Two uprights of a robot's elevator are tied together near the top by this part, which also carries the upper end of the lift chain. The datum is its middle, with sideways first (positive to the left, seen from the chain's side) and then up.

- It ends between two side brackets 355 mm apart. Each has two M5 holes, 12.7 mm above and below the centre, for screws that run lengthwise into the part's end.
- The chain's idler turns on a stud with a 12 mm shank, 25 mm long, that passes through from front to rear at (−22.5, 2). The chain runs 20 mm in front of the part.
- A cord anchor bolts to the front with two M5 screws at (88.9, ±12.7).
- Moving parts pass up to 2 mm in front of the anchor's mounting face.
- The chain pulls down on the idler with 1,670 N at most, in two runs.
- Build one a year.

Most of the load is the idler's 1,670 N, near mid-span and off to one side, so the part needs both bending and twisting stiffness. A closed tube gives both: 50 x 25 x 2 mm 6061, stood on edge, sawn to 355 mm and drilled.

Over 317 mm between the cross screws of the plugs in its ends the bending moment is 1,670 × 317 / 4 = 132 N m, about 40 MPa at a section with holes. The chain runs 32.5 mm from the tube's middle and adds 54 N m of twist, or at most 12 MPa in the walls.

The 25 mm depth matches the stud's shank, which fits 12.1 mm holes in both walls. The anchor's holes are 10.2 mm in front and 5.2 mm behind, for crush sleeves. Cross holes 19 mm from each end hold the plugs. Sixty-six spare 4.1 mm holes at 12.7 mm pitch fill the faces, leaving out places that would run into the bolts or the stud.

CAD program (CadQuery, mm):

```python
"""Crossbar. Drawn along z from its middle, with y up and its front toward -x; the brief's sideways is -z here."""

import math
import cadquery as cq

TUBE_W, TUBE_H = 50, 25
WALL = 2
PITCH = 12.7  # hole grid of the tubes
RIVET_HOLE = 4.1
BOLT_HOLE = 5.2
SLEEVE_HOLE = 10.2
CHAIN_PITCH = 6.35
PLUG_SCREW = 19
UPRIGHT_U = 165
CROSSBAR_Z = 991
LIFT_SHAFT = (-22.5, 85)
LIFT_IDLER = (LIFT_SHAFT[0], LIFT_SHAFT[1] + 143 * CHAIN_PITCH)
ANCHOR_BOLTS = [(7 * PITCH, CROSSBAR_Z + s * PITCH) for s in (-1, 1)]
STUD_D = 12  # the idlers' studs


def grid(columns, first, count, but=()):
    """Holes at the tubes' pitch, leaving out those that would run into others."""
    return [p for p in ((c, first + k * PITCH) for c in columns for k in range(count)) if all(math.dist(p, q) > 9 for q in but)]


COLUMNS, PAIR = (-PITCH, 0, PITCH), (-PITCH, PITCH)
CROSSBAR_END = UPRIGHT_U + TUBE_H / 2

idler, *anchor = [(z - CROSSBAR_Z, -u) for u, z in [LIFT_IDLER] + ANCHOR_BOLTS]
bolts = anchor + [(y, s * (CROSSBAR_END - PLUG_SCREW)) for y in PAIR for s in (-1, 1)]

tube = (
    cq.Workplane("XY")
    .rect(TUBE_H, TUBE_W)
    .rect(TUBE_H - 2 * WALL, TUBE_W - 2 * WALL)
    .extrude(CROSSBAR_END, both=True)
)
tube = (
    tube.copyWorkplane(cq.Workplane("YZ"))
    .pushPoints(grid(COLUMNS, -11 * PITCH, 23, bolts + [idler]))
    .circle(RIVET_HOLE / 2)
    .cutThruAll()
    .pushPoints(bolts)
    .circle(BOLT_HOLE / 2)
    .cutThruAll()
    .pushPoints(anchor)
    .circle(SLEEVE_HOLE / 2)
    .cutBlind(-TUBE_H)
    .pushPoints([idler])
    .circle((STUD_D + 0.1) / 2)
    .cutThruAll()
)

result = tube
```
